A robot's column has to be bolted to its plinth so that it can be taken off for transport. This is the plate at the column's foot; we need 60 a year.

From the column's axis: the plinth's top is 450 mm wide in x, with M12 threads at x = ±198, y = ±130. On the axis it has a cable grommet whose lip is 66 mm across and 1.5 mm high. The column is 152.4 mm square steel tube with a 6.35 mm wall, welded on, and in the middle of each side a gusset runs 80 mm outward along the plate.

The arm can put 460 N m into the column in any direction. The hall is dry. The cable must pass without touching a cut edge.

I make it a flat plate of S235, which welds to the tube, 12.7 mm thick and laser cut. The gussets end 76.2 + 80 = 156 mm from the axis, so a depth of 330 mm leaves 9 mm for their end welds. A width of 432 mm puts the edge 18 mm beyond the bolts' centres and stays inside the plinth's sides. The corners are rounded to 15 mm.

With the load tipping toward x, each of two bolts pulls 460 / 0.396 / 2 = 580 N. That bends the plate at the tube's face with 2 x 580 x 0.122 = 142 N m. Over 330 x 12.7 squared / 6 = 8870 mm3 this is 16 MPa, even with the gussets left out.

The bolt holes are 13.5 mm. The middle hole is 76 mm, 5 mm clear of the grommet's lip all round, so the cable meets only rubber.

The part in build123d (millimetres):

```python
"""Column base."""

from math import radians, sin, tan
from build123d import *

CLEAR = {3: 3.4, 4: 4.5, 5: 5.5, 6: 6.6, 8: 9, 10: 11, 12: 13.5}
RIB_Y = 130
COLUMN_BASE_T = 12.7
COLUMN_BASE = (432, 330)
COLUMN_BOLTS = [(x, y) for x in (-198, 198) for y in (-RIB_Y, RIB_Y)]
CABLE_HOLE = 60


def outline(points, plane=Plane.XZ):
    """A face through (u, v) corners. A third number breaks that corner: a chamfer if positive, a radius if negative."""
    edges, ends = [], []
    for k, p in enumerate(points):
        a, b, c = (Vector(*q[:2]) for q in (points[k - 1], p, points[(k + 1) % len(points)]))
        u, v, size = (a - b).normalized(), (c - b).normalized(), p[2] if len(p) > 2 else 0
        half = radians(u.get_angle(v)) / 2
        back = size if size >= 0 else -size / tan(half)
        ends.append((b + u * back, b + v * back))
        if size > 0:
            edges.append(Edge.make_line(*ends[-1]))
        elif size < 0:
            edges.append(Edge.make_three_point_arc(ends[-1][0], b + (u + v).normalized() * (size - size / sin(half)), ends[-1][1]))
    edges += [Edge.make_line(p[1], q[0]) for p, q in zip(ends, ends[1:] + ends[:1]) if (p[1] - q[0]).length > 1e-6]
    return plane * Face(Wire.combine(edges)[0])


def holes(places, d, depth, sunk=0, blind=False):
    """Holes down from each place; with sunk, the 90 degree seat of an ISO 10642 screw of that size. A blind one ends in the drill's point."""
    head, rise = 1.12 * sunk, 0.14 * sunk  # the cone runs on above the head, where the wall curves up
    mouth = [(0, 3), (head + rise, 3), (head + rise, rise), (d / 2, d / 2 - head)] if sunk else [(0, 0), (d / 2, 0)]
    tool = Solid.revolve(outline(mouth + [(d / 2, -depth), (0, -depth - 0.3 * d * blind)]), 360, Axis.Z)
    with Locations(*places):
        add(tool, mode=Mode.SUBTRACT)


def at_xy(points, z, up=True):
    return [Pos(x, y, z) * Rot(0 if up else 180, 0, 0) for x, y in points]


with BuildPart() as base:
    with BuildSketch():
        RectangleRounded(*COLUMN_BASE, 15)
    extrude(amount=COLUMN_BASE_T)
    holes([Pos(0, 0, COLUMN_BASE_T)], CABLE_HOLE + 16, COLUMN_BASE_T)  # clears the plinth's grommet
    holes(at_xy(COLUMN_BOLTS, COLUMN_BASE_T), CLEAR[12], COLUMN_BASE_T)

result = base.part
```
